- The part is the outer half of a small mecanum wheel, the side that everyone sees and that hits the floor first in a fall.
- Datum: wheel centre, z outward along the axle, mm. The wheel is 37 across and runs on hard floors.
- It holds the outer ends of six roller pins, 1.5 × 27.4. The pins lie 13.5 from the axle, 60° apart, slanted at 45° like a right-hand thread. The rollers are 10 across at the middle, 5.4 at the ends and 25 long.
- It meets the inner half in three round sockets on a 4.8 radius, 30° off the rollers' middles. They are 4.7 across at z 0, 4.5 at their floor at z -1.
- Screws of 2.2 × 8 come through these sockets, their heads seated at z -2.5. No screw may show outside.
- The tray leaves room out to z 20.
- 10,000 a year.

Since the screws come from the inner side, the cap needs three long bosses and an unbroken face. The bosses are 4.4 mm at the tip, enter the sockets by 1 mm and so centre the two halves. Each screw reaches 6.5 mm into its boss. A ring 1.4 mm thick ties the three together, because slender posts alone would bend when the rim is struck.

The face lies at z 12.7 over a plate 2.1 mm thick. It is a flat triangle with ribbed facets falling away from its sides. The facets thin the plate: under their outermost grooves it is 1.0 mm, and only 0.7 mm where these grooves cross three of the roller pockets. That is a weak spot in a part that lands first in a fall; each facet should lose its outermost groove (CAP_RIBS 3) and fall by 1 mm to the wheel's edge instead of 2 (CAP_FALL 1). Both are needed: without the groove the fall starts further in, and at 2 mm it would leave only 0.6 mm over these pockets. Together they bring the thinnest wall over the pockets to 0.9 mm, and should be done before the mould is cut.

The rim's radius is 18 mm, 0.5 mm inside the wheel's. It has a slanted pocket for each roller, with 0.4 mm of clearance, and a seat for each pin. The seats are open along the axle and end in a vee that holds the pin's tip. So a two-plate mould draws straight off, without side cores. ABS gives a clean face and takes thread-forming screws.

The model, in CadQuery:

```python
"""Wheel cap RH."""

import math
import cadquery as cq

DRAFT = 1
DEEP_DRAFT = 0.6  # on tall walls that locate something
WALL = 1.4
TAP_PILOT = 1.7
TAP_BOSS = 4.4
LEAD_IN = 0.3
WHEEL_R = 18.5
ROLLERS, ROLLER_SLANT = 6, 45
ROLLER_D, ROLLER_END_D, ROLLER_L = 10, 5.4, 24.2
ROLLER_CIRCLE = WHEEL_R - ROLLER_D / 2
ROLLER_GAP = 0.4
ROLLER_END_PLAY = 0.2
CORE_L = 25
PIN_D = 1.5
PIN_L = 27.4
PIN_SEAT = 1.6
PIN_END_PLAY = 0.1
SEAT_LEAD_IN = 0.2
RIM_R, RIM_INNER_R, RIM_Z = 18, 14.5, 7.5
CAP_Z, CAP_INNER_Z = 12.7, 10.6
CAP_FLAT, CAP_RIBS, CAP_RIB_PITCH, CAP_RIB_STEP, CAP_GROOVE = 8.4, 4, 1.6, 0.2, 0.5  # the triangle's inner radius, and the ribs outside it
CAP_FALL = 2  # from the last rib to the wheel's edge
HUB_SCREW_R = 4.8
HUB_SPIGOT = 1


def sin(angle):
    return math.sin(math.radians(angle))


def cos(angle):
    return math.cos(math.radians(angle))


def lean(height, angle=DRAFT):
    return abs(height) * math.tan(math.radians(angle))


def taper(d0, d1, z0, z1):
    """A round post or hole along z: d0 at z0, d1 at z1."""
    cone = cq.Solid.makeCone(d0 / 2, d1 / 2, abs(z1 - z0), cq.Vector(0, 0, z0), cq.Vector(0, 0, z1 - z0))
    return cq.Workplane(obj=cone)


def post(d, z0, z1, draft):
    return taper(d, d - 2 * lean(z1 - z0, draft), z0, z1)


def bore(d, z0, z1, draft):
    """A hole of d at z0 that widens toward z1."""
    return taper(d, d + 2 * lean(z1 - z0, draft), z0, z1)


def lead_in(d, mouth, way):
    """Chamfers the mouth of a hole that runs on from there along way * z."""
    return taper(d + 2 * LEAD_IN, d, mouth, mouth + way * LEAD_IN)


def pilot(mouth, end):
    """A drafted blind hole in which a tapping screw forms its thread."""
    hole = bore(TAP_PILOT + 0.1 - 2 * lean(end - mouth, DEEP_DRAFT), end, mouth, DEEP_DRAFT)
    return hole.union(lead_in(TAP_PILOT + 0.05, mouth, 1 if end > mouth else -1))


def barrel(gap, edge, length):
    """A roller, gap larger all round. One arc keeps the wheel's envelope round."""
    rise = (ROLLER_D - ROLLER_END_D) / 2
    arc = ((ROLLER_L / 2) ** 2 + rise ** 2) / (2 * rise) + gap
    half, middle = length / 2, ROLLER_D / 2 + gap
    end = middle - arc + math.sqrt(arc ** 2 - half ** 2)
    section = (
        cq.Sketch()
        .segment((end, half), (0, half))
        .segment((0, -half))
        .segment((end, -half))
        .arc((end, -half), (middle, 0), (end, half))
        .assemble()
        .vertices(">X")
        .fillet(edge)
        .reset()
    )
    return cq.Workplane("XZ").placeSketch(section).revolve(360, (0, 0, 0), (0, 1, 0))


def roller_room(hand):
    """What the first roller and its pin take out of a rim. The pin's seat is open along the axle, so it needs no side core; its end is a vee that holds the pin's tip."""
    place = cq.Location((ROLLER_CIRCLE, 0, 0), (1, 0, 0), -hand * ROLLER_SLANT)
    tip, thrust = (PIN_L + PIN_END_PLAY) / 2, CORE_L / 2 + ROLLER_END_PLAY
    reach = tip * sin(ROLLER_SLANT) + PIN_D / 2 * cos(ROLLER_SLANT)
    below = PIN_D / 2 + 0.02
    limit = cq.Workplane().box(4, 6 + below, tip).translate((0, hand * (6 - below) / 2, tip / 2))
    seat = (
        cq.Workplane("XY", origin=(ROLLER_CIRCLE, hand * (reach - 2), RIM_Z - 1))
        .slot2D(4, PIN_SEAT, 90)
        .extrude(CAP_Z - RIM_Z)
        .intersect(cq.Workplane(obj=limit.val().moved(place)))
    )
    clear = barrel(ROLLER_GAP, 0.7, 2 * thrust).union(
        taper(PIN_SEAT + 2 * SEAT_LEAD_IN, PIN_SEAT - 0.2, thrust, thrust + SEAT_LEAD_IN + 0.1)
    )
    return seat.union(cq.Workplane(obj=clear.val().moved(place)))


def wheel_disc(outer_z, edge):
    """The outside of a wheel plate and its rim."""
    return post(2 * RIM_R, RIM_Z, outer_z, DRAFT).faces(">Z").edges().fillet(edge)


def rim_recess(inner_z):
    """The room inside a wheel plate's rim."""
    return post(2 * RIM_INNER_R, RIM_Z, inner_z, 4).faces(">Z").edges().fillet(0.6)


def cap_disc():
    """The outside of a cap: a flat triangle, and three ribbed facets that fall away from its sides."""
    facet = [(CAP_FLAT - 0.1, CAP_Z + 0.1)]
    for k in range(CAP_RIBS):
        at, top = CAP_FLAT + k * CAP_RIB_PITCH, CAP_Z - k * CAP_RIB_STEP
        if k > 0:
            facet.append((at, top))
        facet += [(at + 0.4, top - CAP_GROOVE), (at + 0.7, top - CAP_GROOVE), (at + 1, top - CAP_RIB_STEP)]
    facet += [(WHEEL_R, facet[-1][1] - CAP_FALL), (WHEEL_R, CAP_Z + 0.1)]
    ribs = cq.Workplane("XZ").polyline(facet).close().extrude(WHEEL_R, both=True)
    disc = wheel_disc(CAP_Z, 1.4)
    for angle in (60, 180, 300):
        disc = disc.cut(ribs.rotate((0, 0, 0), (0, 0, 1), angle))
    return disc


def make_wheel_cap(hand):
    cap = cap_disc().cut(rim_recess(CAP_INNER_Z))
    room = roller_room(hand)
    for k in range(ROLLERS):
        cap = cap.cut(room.rotate((0, 0, 0), (0, 0, 1), 360 / ROLLERS * k))
    cap = cap.union(post(2 * HUB_SCREW_R + WALL, CAP_INNER_Z, 1, DRAFT))  # ring that ties the bosses
    cap = cap.cut(bore(2 * HUB_SCREW_R - WALL, CAP_INNER_Z, 1, DRAFT))

    boss = taper(TAP_BOSS + 2 * lean(CAP_INNER_Z, DEEP_DRAFT), TAP_BOSS, CAP_INNER_Z, -HUB_SPIGOT + LEAD_IN).union(
        taper(TAP_BOSS, TAP_BOSS - 2 * LEAD_IN, -HUB_SPIGOT + LEAD_IN, -HUB_SPIGOT)
    )
    hole = pilot(-HUB_SPIGOT, CAP_INNER_Z - 0.5)
    for angle in (30, 150, 270):
        at = (HUB_SCREW_R * cos(angle), HUB_SCREW_R * sin(angle), 0)
        cap = cap.union(boss.translate(at)).cut(hole.translate(at))
    return cap


result = make_wheel_cap(1)
```
